The last part of a welding robot's arm turns with the torch and gives users a standard tool face to ISO 9409-1-50-4-M6: 63 mm rim, 31.5 mm bore, four M6 threads and a 6 mm dowel hole on a 50 mm circle. On its other side, on the same axis, sits the reducer's output, 66 mm across, which enters by 3 mm and has eight M3 threads on a 54 mm circle, turned 22.5° from the M6, with a 4 mm pin midway between two of them; a cable sleeve's collar, 48 mm across and 2 mm thick, must be caught between the two. Tools are changed often, the wrist's drives load the joint with up to 210 N m of tilt (from the roll drive, when the wrist is bent square) and 20 N m of twist, and 150 flanges are needed yearly.

Frequent tool changes wear threads and dowel holes, so I choose 42CrMo4 rather than aluminium. Everything that centres is round and coaxial, which makes it a turned part, then drilled, reamed and tapped.

It is 14 mm thick between tool face and reducer, with a 72 mm rim standing 3 mm further to fit over the output. A 48 mm recess, 2 mm deep, traps the sleeve's collar.

The M3 screws go in from the tool side, with heads sunk 7 mm so that the face stays flat. Turning them 22.5° leaves about 4 mm of steel between each head's seat and the nearest M6 thread or dowel hole.

Eight M3 screws at 3.5 kN hold 8 × 3,500 × 0.15 × 0.027 = 113 N m by friction against 20. The tilt adds 4 × 210 / (8 × 0.054) = 1,944 N to the worst screw, a little over half its preload, so the joint stays closed. A small reamed hole in the rim marks the axis's zero.

The model, in FreeCAD:

```python
"""Tool flange."""

import math

import FreeCAD as App
import Part
from FreeCAD import Vector

LEAD = 0.5
PITCH = {3: 0.5, 4: 0.7, 5: 0.8, 6: 1, 8: 1.25, 10: 1.5, 12: 1.75, 16: 2, 32: 1.5}  # M32 x 1.5 is the gland thread of EN 60423
CLEAR = {3: 3.4, 4: 4.5, 5: 5.5, 6: 6.6, 8: 9, 10: 11, 12: 13.5, 16: 18}
INDEX_PIN = (4, 12)
TWIST_WAVE = {"out_d": 66, "out_circle": 54, "out_count": 8, "out_screw": 3}  # the large-bore kind that is sold for hollow wrists
WAVE_PILOT_H = 3


def top(z, x=0, y=0):
    return App.Placement(Vector(x, y, z), App.Rotation())


def under(z, x=0, y=0):
    return App.Placement(Vector(x, y, z), App.Rotation(Vector(1, 0, 0), 180))


def front(x, y=0, z=0):
    return App.Placement(Vector(x, y, z), App.Rotation(Vector(0, 0, 1), Vector(1, 0, 0)))


def polar(r, angle, x=0, y=0):
    return x + r * math.cos(math.radians(angle)), y + r * math.sin(math.radians(angle))


def bolt_circle(d, count, start=0):
    return [polar(d / 2, start + 360 * k / count) for k in range(count)]


def pierce(plane, points, d, depth):
    """Round holes from the plane down into the piece."""
    down = plane.Rotation.multVec(Vector(0, 0, -1))
    return [Part.makeCylinder(d / 2, depth, plane.multVec(Vector(x, y, 0)), down) for x, y in points]


CENTRE = [(0, 0)]


def zero_hole(plane):
    """One on each side of a joint: they are in line, and take the two pins of the mastering gauge, when the axis stands at zero"""
    return pierce(plane, CENTRE, 3, 5)


def pin_holes(plane, points, pin):
    return pierce(plane, points, pin[0], pin[1] / 2 + 1)


def tapped(plane, points, d, depth, spare=2):  # spare: pitches drilled past the tap in a blind hole
    return pierce(plane, points, d, depth) + pierce(plane, points, d - PITCH[d], depth + spare * PITCH[d])


FLANGE_T = 14
TWIST_COLLAR = (48, 2)
FLANGE_D, FLANGE_BORE, TOOL_SCREWS, TOOL_DOWEL = 63, 31.5, bolt_circle(50, 4), polar(25, 45)  # ISO 9409-1-50-4-M6
FLANGE_RIM_D, FLANGE_GRIP, FLANGE_SCREWS = 72, 7, bolt_circle(TWIST_WAVE["out_circle"], TWIST_WAVE["out_count"], 22.5)
FLANGE_CUTS = {
    "tool threads": tapped(under(0), TOOL_SCREWS, 6, 8.5),
    "dowel hole": pierce(under(0), [TOOL_DOWEL], 6, 7),
    "screw holes": pierce(under(0), FLANGE_SCREWS, CLEAR[TWIST_WAVE["out_screw"]], FLANGE_T),
    "screw seats": pierce(under(0), FLANGE_SCREWS, 6.5, FLANGE_T - FLANGE_GRIP),
    "pin hole": pin_holes(top(FLANGE_T), [polar(TWIST_WAVE["out_circle"] / 2, -135)], INDEX_PIN),
}
FLANGE_JIG_CUTS = {"zero hole": zero_hole(front(FLANGE_RIM_D / 2, 0, 10))}


def tool_flange_blank():
    r, rim, bore, pilot, high = (FLANGE_D - 0.02) / 2, FLANGE_RIM_D / 2, FLANGE_BORE / 2, TWIST_WAVE["out_d"] / 2, FLANGE_T + WAVE_PILOT_H
    collar, ledge = TWIST_COLLAR[0] / 2, FLANGE_T - TWIST_COLLAR[1]
    fillet = 0.4
    corners = [(r + fillet, 6), (rim, 6), (rim, high), (pilot + LEAD, high), (pilot, high - LEAD), (pilot, FLANGE_T),
               (collar, FLANGE_T), (collar, ledge), (bore, ledge), (bore, LEAD),
               (bore + LEAD, 0), (r - LEAD, 0), (r, LEAD), (r, 6 - fillet)]
    points = [Vector(x, 0, z) for x, z in corners]
    bend = fillet * (1 - math.sqrt(0.5))
    arc = Part.Arc(points[-1], Vector(r + bend, 0, 6 - bend), points[0])
    profile = Part.Wire(Part.makePolygon(points).Edges + [arc.toShape()])
    return Part.Face(profile).revolve(Vector(0, 0, 0), Vector(0, 0, 1), 360)


flange = tool_flange_blank()
for holes in {**FLANGE_CUTS, **FLANGE_JIG_CUTS}.values():
    for hole in holes:
        flange = flange.cut(hole)

result = flange.removeSplitter()
Part.show(result)
```
